Behind the arm of a phone holder, a hand knob locks the phone clamp in portrait or landscape. Heights are from the arm's rear face, on the bolt's axis.
- An M4 bolt stands 4.9 out of the arm, through a 9 mm washer 0.8 thick.
- The thread in the knob is a brass M4 insert, 4.7 long and 6.3 over its knurl, set hot into a 5.6 hole. Its metal face must bear on the washer, and melted plastic needs about 1 mm of room beyond it.
- The arm's end is round, 13.4 in radius about the bolt; the knob shouldn't stand out past it.
- Finger torque of 0.3 N m must be easy to apply, since the clamp has to hold 0.2 N m against turning.
- The knob comes off completely at times.
- 200,000 a year, used indoors.

At 0.3 N m an M4 thread pulls with about 0.3 / (0.2 × 0.004) = 375 N, ample for a clamp that must resist 0.2 N m. The fingers need a diameter that gives them that torque: 22 mm asks for 14 N at each side of the rim, and stays inside the arm's round end.

The knob is an injection-moulded ABS cup, 8.2 high. A solid one would sink, so it is cored round a central boss, with an outer wall of 2.3 and a roof of 1.7. Twenty-two flutes, 0.65 deep, give grip and draw straight out of the mould.

The boss is 10.6 across, which leaves 2.5 mm of plastic round the insert's hole. The hole is 5.6 deep for an insert of 4.7, so the displaced plastic has somewhere to go. The boss ends 0.9 inside the open rim. The insert must stand more than 0.1 proud of it, or the rim lands on the arm before the metal meets the 0.8 washer, and the bolt then pulls the insert out of its hole. At 0.2 proud the rim clears the arm by only 0.1, which a washer 0.1 thin uses up. So set the insert 0.4 proud, within 0.1: the rim then clears by 0.3, or 0.1 at worst, and 1.3 of the hole is left beyond the insert.

The model, in build123d:

```python
"""Knob. z = 0 is its open rim, just clear of the arm's rear face when tight; z points away from the arm."""

import math
from build123d import *

DRAFT = 0.6  # degrees, on deep walls along a pull
CUT = Mode.SUBTRACT
PILOT_D = 1.8
KNOB_D, KNOB_H, KNOB_RIBS = 22, 8.2, 22
KNOB_NUT = (5.6, 4.7)
WASHER_T = 0.8


def polar(r, angle):
    return Vector(r * math.cos(math.radians(angle)), r * math.sin(math.radians(angle)))


def slope(angle):
    return math.tan(math.radians(angle))


def peg(at, d, z0, z1, mode=Mode.ADD, draft=DRAFT, on=Plane.XY):
    """A round boss or hole, d across at z0, that narrows toward z1 by its draft."""
    x, y = tuple(at)[:2]
    start = Plane(on.from_local_coords((x, y, z0)), x_dir=on.x_dir, z_dir=on.z_dir * math.copysign(1, z1 - z0))
    h = abs(z1 - z0)
    add(Solid.make_cone(d / 2, d / 2 - h * slope(draft), h, start) if draft else Solid.make_cylinder(d / 2, h, start), mode=mode)


def lead_in(at, d, z, way, size=0.3, on=Plane.XY):
    """The chamfer at the mouth of a hole that runs from z the given way."""
    peg(at, d + 2 * size, z, z + way * (size + 0.1), CUT, 45, on)


def pilot(at, z0, z1, d=PILOT_D, on=Plane.XY, draft=DRAFT):
    """A cored hole with a chamfered mouth, here for the brass insert."""
    peg(at, d, z0, z1, CUT, draft, on)
    lead_in(at, d, z0, math.copysign(1, z1 - z0), on=on)


with BuildPart() as knob:
    peg((0, 0), KNOB_D, 0, KNOB_H, draft=1)
    chamfer(knob.edges().sort_by(Axis.Z)[-1], 0.5)
    for k in range(KNOB_RIBS):
        peg(polar(KNOB_D / 2 + 0.25, 360 * k / KNOB_RIBS), 1.8, 0, KNOB_H, CUT, -DRAFT)
    # Cored round a boss that holds the brass insert
    peg((0, 0), KNOB_D - 4.6, 0, KNOB_H - 1.7, CUT, 1)
    peg((0, 0), KNOB_NUT[0] + 5, KNOB_H - 1.7, WASHER_T + 0.1, draft=1)
    pilot((0, 0), WASHER_T + 0.1, KNOB_H - 1.7, KNOB_NUT[0])

result = knob.part
```
